- The customer screws a hose with an R1 taper nipple into this connection at the back of a chiller.
- Datum: the outer face of a 3 mm stainless plate inside the cabinet, with a 30.2 mm hole. The part is welded into it, and the plate takes the tightening torque.
- The cabinet's rear panel has its outer face 11 mm outside the datum, with a 46.5 mm hole on the same axis.
- From inside comes a 22 × 1 mm stainless pipe, to be welded on.
- A fitter must be able to hold the part with a spanner from outside.
- Water or 15% glycol, 45 L/min, 6 bar at worst.
- Two per machine: 4,000 a year.

Since a spanner must hold it, I start from 41 mm hexagon bar in 304, which welds to the plate and pipe and resists the water. Only the ends, the corners and the bore need turning.

The body stands 29 mm out from the plate, so 18 mm of hexagon shows outside the rear panel. Its corners are turned down to 44.5 mm to pass the 46.5 mm hole with 1 mm all round. Panel and plate are separate bent sheets, each with its hole true to its bend within about 0.3 mm, so the two holes can lie 0.6 mm out of line. Corners of 46 mm would leave only 0.25 mm, and the panel then wouldn't go on. Each flat keeps 17 mm of its 24 mm width for the spanner. Behind the plate's face a 30 mm spigot drops into the hole and centres the part for welding.

The thread is cut parallel, as Rp1, 21 mm deep; the taper nipple seals in it. At the flats 3.9 mm of wall remains round it. A cone leads from the thread down to the pipe's 20 mm bore. At the back, a 12 mm deep socket stops the pipe and keeps the two bores in line.

The model, in CadQuery:

```python
"""Port. Rp1 socket (ISO 7-1), welded into the port plate at z = 0; the pipe is welded in behind."""

import math

import cadquery as cq

PORT_HEX = 41
PORT_CORNERS = 44.5  # passes the rear panel's 46.5 hole, which may lie 0.6 out of line
PORT_FACE = -17
PORT_PLATE_Y = 12
RC1 = 33.249  # ISO 7-1 pipe thread
TAP_CORE = {RC1: 30.3}  # the sealing threads have ISO 7-1's full depth
WATER = (22, 1, 44)
BRAZE_GAP = 0.1
PORT_THREAD = 21
PORT_SPIGOT = 16


def turned(profile):
    """A profile (radius, height) revolved about the Z axis."""
    return cq.Workplane("XZ").polyline(profile).close().revolve(360, (0, 0), (0, 1))


def hexagon(flats, span):
    return (
        cq.Workplane("XY")
        .workplane(offset=span[0])
        .polygon(6, flats / math.cos(math.pi / 6))
        .extrude(span[1] - span[0])
    )


# The thread is cut parallel at the gauge diameter, as Rp1, and takes the same R1 nipple as a taper Rc1
face, bore, socket = PORT_PLATE_Y - PORT_FACE, WATER[0] / 2 - WATER[1], (WATER[0] + BRAZE_GAP) / 2
core, end = TAP_CORE[RC1] / 2, face - PORT_THREAD

result = hexagon(PORT_HEX, (-PORT_SPIGOT, face)).intersect(
    turned([
        (socket + 0.5, -PORT_SPIGOT),
        (14.5, -PORT_SPIGOT),
        (15, 0.5 - PORT_SPIGOT),
        (15, 0),
        (PORT_CORNERS / 2, 0),
        (PORT_CORNERS / 2, face - 1.5),
        (PORT_HEX / 2, face),
        (RC1 / 2 + 1, face),
        (RC1 / 2, face - 1),
        (RC1 / 2, end),
        (core, end),
        (core, end - 4),
        (bore, end - 7),
        (bore, -4),
        (socket, -4),
        (socket, 0.5 - PORT_SPIGOT),
    ])
)
```
